In a fuel pump this rod joins a rubber diaphragm to the arm that pulls it down. All heights are from the underside of the diaphragm's lower plate, at rest.
- It carries, from below: a 0.8 mm plate with a 6.6 mm hole, a 1.5 mm diaphragm with a 6.2 mm hole, and a 1.2 mm plate with a 4.1 mm hole. The diaphragm must be held at 1.25 mm and must seal on the rod.
- A steel collar, 2 mm thick with a 3.6 mm hole, has its top face at -37.7 mm.
- A nylon guide with a 5.2 mm bore reaches from -13.6 to -20.6 mm, and a seal lip with a 4.6 mm bore lies below it.
- Travel is 5.7 mm down, onto a post at -46.6 mm.
- Pull up to 90 N; 270 N of push between collar and post under abuse.
- Liquid petrol above the diaphragm, oil below the seal. 20,000 a year.

Every piece on the rod has to end up at a fixed height, so the rod is a row of shoulders. That suits cold heading in C10C steel, which is also soft enough to rivet. Zinc plating protects it.

A 10 mm flange carries the lower plate. Above it a 6.5 mm spigot stands 2.05 mm high: 0.8 mm of plate and 1.25 mm of squeezed diaphragm. The upper plate is riveted down on the spigot's shoulder, so the riveting force doesn't alter the squeeze. The diaphragm's 6.2 mm hole is stretched over the spigot and seals there.

The shank is 5 mm, with 0.1 mm of room all round in the guide. At the bottom a 3.5 mm tail takes the collar against a shoulder, under a riveted head 5.4 mm across. That tail is the thinnest section: 90 N / 9.6 mm² = 9 MPa. The same head meets the post, so the push under abuse doesn't pass through the shank.

The part in CadQuery (millimetres):

```python
"""Pull rod, drawn with both heads riveted. z = 0 is 2.2 mm below the underside of the lower plate."""

import cadquery as cq

SHEET_GAP = 1.25
FORK_Z = -35.5
ROD_D, ROD_FLANGE_D, ROD_FLANGE_T = 5, 10, 2
SPIGOT_D = 6.5
TOP_TAIL_D, TOP_RIVET, LOW_TAIL_D, LOW_RIVET = 4, (6.5, 1.4), 3.5, (5.4, 1.2)  # rivet heads: across, high
COLLAR_T = 2
LOWER_T = 0.8
UPPER_T = 1.2
RISE = 3
COLLAR_Z = FORK_Z - COLLAR_T
PLATES_Z = (RISE - LOWER_T, RISE + SHEET_GAP + UPPER_T)


def outline(corners):
    """A polygon, rounded where a corner has a radius."""
    points = [c[:2] for c in corners]
    shape = cq.Sketch().polygon([*points, points[0]])
    for x, y, radius in (c for c in corners if len(c) == 3):
        shape = shape.reset().vertices(cq.selectors.NearestToPointSelector((x, y, 0))).fillet(radius)
    return shape.reset()


def rivet_head(head, z, way):
    """Corners of a head that is set on the face at z, from its rim to the axis."""
    return [(head[0] / 2, z), (head[0] / 2, z + way * head[1], 0.6 * head[1]), (0, z + way * head[1])]


def rod_section(low_end, top_end):
    flange, shoulder = PLATES_Z[0] - ROD_FLANGE_T, PLATES_Z[1] - UPPER_T
    return [*low_end[::-1], (LOW_TAIL_D / 2, FORK_Z), (ROD_D / 2, FORK_Z, 0.2), (ROD_D / 2, flange, 0.4), (ROD_FLANGE_D / 2, flange, 0.5),
            (ROD_FLANGE_D / 2, PLATES_Z[0], 0.3), (SPIGOT_D / 2, PLATES_Z[0]), (SPIGOT_D / 2, shoulder, 0.2), (TOP_TAIL_D / 2, shoulder), *top_end]


corners = rod_section([(LOW_TAIL_D / 2, COLLAR_Z), *rivet_head(LOW_RIVET, COLLAR_Z, -1)],
                      [(TOP_TAIL_D / 2, PLATES_Z[1]), *rivet_head(TOP_RIVET, PLATES_Z[1], 1)])

result = cq.Workplane("XZ").placeSketch(outline(corners)).revolve(360, (0, 0, 0), (0, 1, 0))
```
